This is the rear half of a servo drive's electronics box, 3,000 a year, IP54. Datum: drive axis in the motor's rear face; x forward, y across, z up.

- Front half: meets it at x = −48.6, section 66 wide there. Two 2 mm dowels at y ±30, z 10 project 4. Two M3 screws at y ±29.2, z 28 come from the front, 9.6 past the joint. Two M3 × 60 at y ±19, z −28.3 come from the rear and enter the front half by 6.
- Plastic frame and gasket: on top, at z = 33.5. Outline 65 wide at x = −99, then 47 wide to −117.2. Its M3 screws at (−93.8, ±28.5) reach 6 deep.
- Earth stud M3 × 6: (−103, −12.3), from the top.
- Power board: 44 wide, back to x = −95, its two rear corners cut off by 4 × 45°, lowered in from above. Its heat leaves through a 26 wide pad whose underside is at z = −20; one M3 screw at (−90, 0).

Motor and electronics together lose about 25 W.

The box needs thin walls, many screw bosses and a heat path, at a volume that pays for a die. I choose zinc die casting, drawn along x.

Everything follows that direction. The outside tapers by 0.5° towards the tail, and the room widens by 0.8° towards the open joint. The bosses run back into the rear wall, and the top window opens into the joint. One core therefore shapes the inside without slides. Walls are 2.2 mm at the joint and a little thicker behind. The window narrows from 46 to 44.7 mm and reaches x = −96.5, so the 44 mm board passes.

A 26 mm deck at z = −20 stands on a web of 4.6 mm or more, which leads the board's heat to the floor and takes its screw. The long rear screws sit in cast sinks at x = −102, with 3 mm of metal under their heads.

Joint face, top and deck are milled for sealing and contact. Dowel holes are 2.03 mm, free for assembly, and the M3 holes are tapped, except the two for the long rear screws. Paint covers the outside.

The model, in CadQuery:

```python
"""Rear housing."""

import math
import cadquery as cq

EDGE = 0.3  # broken edge
PITCH = {2.5: 0.45, 3: 0.5, 4: 0.7, 5: 0.8, 6: 1, 12: 1, 14: 1}
CLEAR = {2.5: 2.7, 3: 3.2, 4: 4.3, 6: 6.6}
DRILL_ANGLE = 118
DOWEL_HOLE = 4.5
DOWEL_FREE = 2.03
FLANGE = 67
HALF = FLANGE / 2
DRAFT, CORE_DRAFT, STOCK = 0.5, 0.8, 0.5
BOX_L, SEAM, STEP, TAIL_CORNER = 117.2, -48.6, -99, -113.5
LEDGE = 24.2
FOOT_R = 1.2
SWEEP_FROM, SWEEP_R = 12, 133  # below this height the tail curves forward
ZINC_WALL = 2.2
RIM_T = 2.7
WINDOW_W, WINDOW_ENDS = 46, (-9, -96.5)
DECK_TOP, DECK_W, DECK_T, DECK_WEB, DECK_ENDS = -20, 26, 2.2, 4.6, (-15, -96)  # cools the power board
DECK_SCREWS = [(-22, 0), (-43.5, 0), (-90, 0)]
SEAM_SCREWS = [(-19, -28.3), (19, -28.3)]
SEAM_SCREW_SEAT = -102
SEAL_WASHER, SEAM_SINK_D = (3.2, 6, 0.5), 6.2  # under the seam screws' heads
TOP_SCREWS = [(-29.2, 28), (29.2, 28)]
TOP_SCREW_SEAT = -3.7
TOP_SCREW_L = 55
SEAM_DOWELS = [(-30, 10), (30, 10)]
EARTH_POST = (-103, -12.3)  # a brass standoff joins the control board's earth to the housing
EARTH_STUD = 6
COVER_SCREWS = [(x, j * y) for x, y in ((-2.8, 23.5), (-93.8, 28.5)) for j in (-1, 1)]
COVER_SCREW_SEAT = 62.5
COVER_SCREW_L = 35


def tan(degrees):
    return math.tan(math.radians(degrees))


def tap_depths(size, thread):
    """How deep the tap and its drill go for that length of thread."""
    return thread, thread + 2 * PITCH[size]


def blind_hole(d, depth, tapped=False):
    """The solid to subtract for a drilled hole with its point; a tapped one has its tap drill under the thread."""
    if tapped:
        core, floor = round(d - PITCH[d], 2), tap_depths(d, depth)[1]
    else:
        core, floor = round(d - 0.2, 1), depth + 1
    point = core / 2 / tan(DRILL_ANGLE / 2)
    return (
        cq.Workplane("XZ")
        .polyline(
            [
                (0, 0),
                (d / 2, 0),
                (d / 2, -depth),
                (core / 2, -depth),
                (core / 2, -floor),
                (0, -floor - point),
            ]
        )
        .close()
        .revolve(360, (0, 0), (0, 1))
    )


def drafted(x):
    """What the housing's sides have lost to their draft at x."""
    return -x * tan(DRAFT)


def across(x, y=0, z=0):
    return cq.Workplane("YZ", origin=(x, y, z))


def shell_section(x, inset, top, less=0):
    """Across the housing at x: flat sides that run into the motor's round, and a narrower square foot.

    All of it is smaller by less, its foot's rounding too.
    """
    half, ledge = HALF - drafted(x) - inset - less, LEDGE - drafted(x) - inset - less
    top, foot_r = top - less, FOOT_R - less
    low = -math.sqrt(half**2 - ledge**2)
    angle = math.acos(ledge / half) / 2
    mid_y, mid_z = half * math.cos(angle), -half * math.sin(angle)
    return (
        across(x)
        .moveTo(-half, top)
        .lineTo(half, top)
        .lineTo(half, 0)
        .threePointArc((mid_y, mid_z), (ledge, low))
        .lineTo(ledge, -half + foot_r)
        .tangentArcPoint((ledge - foot_r, -half), relative=False)
        .lineTo(-ledge + foot_r, -half)
        .tangentArcPoint((-ledge, -half + foot_r), relative=False)
        .lineTo(-ledge, low)
        .threePointArc((-mid_y, mid_z), (-half, 0))
        .close()
        .val()
    )


def rounded(plane, width, height, radius):
    """The outline of a rounded rectangle."""
    outline = plane.rect(width, height).val()
    return outline.fillet2D(radius, outline.Vertices())


def patches(x, to, taper, rectangle, radius=1.5, sides=(-1, 1)):
    """A rounded rectangle across the housing, (y from, y to, z from, z to), and its mirror image, drawn from x to the other end, getting smaller by the taper."""
    y0, y1, z0, z1 = rectangle
    width, height, z = y1 - y0, z1 - z0, (z0 + z1) / 2
    less = abs(to - x) * tan(taper)
    solids = [
        cq.Solid.makeLoft(
            [
                rounded(across(x, y, z), width, height, radius),
                rounded(across(to, y, z), width - 2 * less, height - 2 * less, radius - less),
            ],
            True,
        )
        for y in {side * (y0 + y1) / 2 for side in sides}
    ]
    return cq.Workplane(obj=cq.Compound.makeCompound(solids))


def long_ribs(x, to):
    """What runs the length of both housings, drawn from the die's end at x to the seam: the cooling deck on its web, and the dowels' ribs."""
    more = abs(to - x) * tan(CORE_DRAFT)
    y, z = SEAM_DOWELS[1]
    deck = (-DECK_W / 2 - more, DECK_W / 2 + more, DECK_TOP - DECK_T - more, DECK_TOP + STOCK + more)
    web = (-DECK_WEB / 2 - more, DECK_WEB / 2 + more, -HALF - 2, DECK_TOP - 0.5)
    dowel = (y - 2.3 - more, HALF + 2, z - 2.3 - more, z + 2.3 + more)
    return [patches(x, to, CORE_DRAFT, shape, radius=1.2 + more / 2) for shape in (deck, web, dowel)]


def block(x0, x1, width, z0, z1):
    return (
        cq.Workplane()
        .box(x1 - x0, width, z1 - z0, centered=(False, True, False))
        .translate((x0, 0, z0))
    )


COVER_THREAD = HALF - COVER_SCREW_SEAT + COVER_SCREW_L + 1
DECK_THREAD = 7
TOP_THREAD, STUD_THREAD = SEAM - (TOP_SCREW_SEAT + SEAL_WASHER[2] - TOP_SCREW_L) + 1.5, EARTH_STUD + 1


def top_holes(x0, x1):
    """The tapped holes for cover, power board and earth standoff between x0 and x1."""
    holes = ((COVER_SCREWS, HALF, COVER_THREAD), (DECK_SCREWS, DECK_TOP, DECK_THREAD), ([EARTH_POST], HALF, STUD_THREAD))
    return [
        blind_hole(3, depth, tapped=True).translate((x, y, z))
        for spots, z, depth in holes
        for x, y in spots
        if x0 < x < x1
    ]


TAIL_HALF = LEDGE - drafted(TAIL_CORNER)
TAIL_R = (TAIL_HALF**2 + (BOX_L + TAIL_CORNER) ** 2) / (2 * (BOX_L + TAIL_CORNER))


def swept_back(sketch):
    """A plan sketch drawn up past the top."""
    plan = cq.Workplane("XY", origin=(0, 0, SWEEP_FROM)).placeSketch(sketch)
    axis_x = -BOX_L + SWEEP_R
    return plan.extrude(HALF).union(plan.revolve(30, (axis_x, 0, 0), (axis_x, -1, 0)))


def rear_body(inset, top, taper):
    """The rear housing's outside, or with an inset its room."""
    start = SEAM + STOCK
    ledge = LEDGE - drafted(start) - inset
    behind_tail = (
        cq.Sketch()
        .push([(-BOX_L, 0)])
        .rect(2 * BOX_L, 2 * LEDGE + 10)
        .reset()
        .push([(-BOX_L + TAIL_R, 0)])
        .circle(TAIL_R - inset, mode="s")
        .reset()
    )
    step = cq.Sketch().push([(STEP + inset - 20, 0)]).rect(40, 2 * FLANGE).reset()

    end = -BOX_L - 30
    less = (start - end) * tan(taper)
    foot = cq.Solid.makeLoft(
        [
            across(start).rect(2 * ledge, 3 * FLANGE).val(),
            across(end).rect(2 * (ledge - less), 3 * FLANGE - 2 * less).val(),
        ],
        True,
    )
    behind_step = swept_back(step).cut(cq.Workplane(obj=foot))

    end = -BOX_L - 1
    less = (start - end) * tan(taper)
    body = cq.Solid.makeLoft(
        [
            shell_section(start, inset, top),
            shell_section(start, inset, top, less).moved(cq.Location((end - start, 0, 0))),
        ],
        True,
    )
    return cq.Workplane(obj=body).cut(swept_back(behind_tail)).cut(behind_step)


def rear_housing_room():
    start = SEAM + STOCK
    room = rear_body(ZINC_WALL, HALF - RIM_T, CORE_DRAFT)
    for rib in long_ribs(-BOX_L, start):
        room = room.cut(rib)
    y, z = SEAM_SCREWS[1]
    room = room.cut(patches(-BOX_L, SEAM_SCREW_SEAT + 3, 1.5, (y - 5, HALF, -HALF - 2, z + 5), radius=4.5))
    y, z = TOP_SCREWS[1]
    room = room.cut(patches(-BOX_L, start, CORE_DRAFT, (y - 4.3, HALF + 2, z - 4.3, HALF + 2), radius=3.5))
    x, y = EARTH_POST
    room = room.cut(patches(-BOX_L, x + 3.2, 2, (y - 3.8, y + 3.8, 23, HALF + 2), radius=3, sides=[1]))
    x, y = COVER_SCREWS[3]
    room = room.cut(patches(STEP, x + 3.2, 2, (y - 3.2, HALF + 2, 21.5, HALF + 2)))
    window = (-WINDOW_W / 2, WINDOW_W / 2, HALF - RIM_T - 3, HALF + 5)
    return room.union(patches(start, WINDOW_ENDS[1], CORE_DRAFT, window, radius=1))


def rear_housing_casting():
    casting = rear_body(0, HALF + STOCK + drafted(-BOX_L - SEAM), DRAFT).cut(rear_housing_room())
    for y, z in SEAM_SCREWS:
        sink = cq.Solid.makeCone(
            SEAM_SINK_D / 2,
            SEAM_SINK_D / 2 + 0.3,
            12,
            cq.Vector(SEAM_SCREW_SEAT, y, z),
            cq.Vector(-1, 0, 0),
        )
        casting = casting.cut(cq.Workplane(obj=sink))
    return casting


outside = shell_section(SEAM, 0, FLANGE)


def on_outside(edge):
    return outside.distance(cq.Vertex.makeVertex(*edge.positionAt(0.5).toTuple())) < 0.02


housing = rear_housing_casting().intersect(
    block(-BOX_L - 1, SEAM, 2 * FLANGE, -FLANGE, HALF)
)  # seam and top are milled
housing = housing.faces(">X").edges().filter(on_outside).chamfer(EDGE)  # the seam's line
housing = housing.cut(block(DECK_ENDS[1], SEAM, DECK_W + 4, DECK_TOP, DECK_TOP + 3))
housing = housing.cut(across(SEAM_SCREW_SEAT).pushPoints(SEAM_SCREWS).circle(CLEAR[3] / 2).extrude(4))
for spots, hole in ((SEAM_DOWELS, blind_hole(DOWEL_FREE, DOWEL_HOLE)), (TOP_SCREWS, blind_hole(3, TOP_THREAD, True))):
    for y, z in spots:
        housing = housing.cut(hole.rotate((0, 0, 0), (0, 1, 0), 90).translate((SEAM, y, z)))
for hole in top_holes(-BOX_L, SEAM):
    housing = housing.cut(hole)

result = housing
```
